Six takeaway drinks ride on top of a delivery robot under a smoked hood. They stand on a tray, and this part keeps them from toppling when the robot brakes or crosses a sill.

- Cups: up to 90 mm across, 180 mm tall, 0.5 kg each, put in and lifted out from above.
- Support: six posts, 20 mm across, with M4 threads in their tops, 84 mm above the tray. From the centre of the group they stand at x −161, 0 and 161, y ±112.
- Hood's inner faces: x ±180, y −130 and 138.
- Braking: up to 0.4 g.
- Drinks drip on it, and it is wiped daily.
- Quantity: 200 a year.

The cups' weight rests on the tray, so this part only steadies them. At 0.4 g a cup pushes sideways with 0.5 x 9.81 x 0.4 = 2 N. A flat plate with six holes does that, laser-cut from 3 mm 5052-H32 and powder-coated black against drips and wiping.

The holes are 92 mm, so a 90 mm cup goes in without catching and can lean only slightly. At 84 mm up, the plate holds a tall cup just below half its height.

The cups stand three by two at 110 x 108 mm. That leaves bars of 18 and 16 mm between holes and keeps the middle posts' tops, 20 mm across, just clear of the cups.

The outline is 346 x 248 mm with 12 mm corners. It reaches 12 mm past the posts' centres and stays 7 mm off the hood's sides. Six M4 screws hold it down.

The part in OpenSCAD (millimetres):

```openscad
// Rack plate, drawn where it sits on the robot: the centre of the group of posts is at x 0, y 85, and the posts' tops are at z 1177.

$fn = 96;

eps = 0.01;

clear_m4 = 4.5;
rack = [346, 248];
rack_y = 85;
rack_z = 1177;
rack_t = 3;
rack_r = 12;
cup_d = 92;
cup_pitch = [110, 108];
rack_posts = [for (x = [-161, 0, 161], y = [-112, 112]) [x, rack_y + y]];

module bores(points, d, depth) {
    for (p = points)
        translate([p.x, p.y, -depth - eps])
            cylinder(d = d, h = depth + 2 * eps);
}

module plate_profile() {
    difference() {
        offset(r = rack_r)
            square([rack.x - 2 * rack_r, rack.y - 2 * rack_r], center = true);
        for (i = [-1, 0, 1], j = [-0.5, 0.5])
            translate([i * cup_pitch.x, j * cup_pitch.y])
                circle(d = cup_d, $fn = 180);
    }
}

difference() {
    translate([0, rack_y, rack_z])
        linear_extrude(height = rack_t)
            plate_profile();
    translate([0, 0, rack_z + rack_t])
        bores(rack_posts, clear_m4, rack_t);
}
```
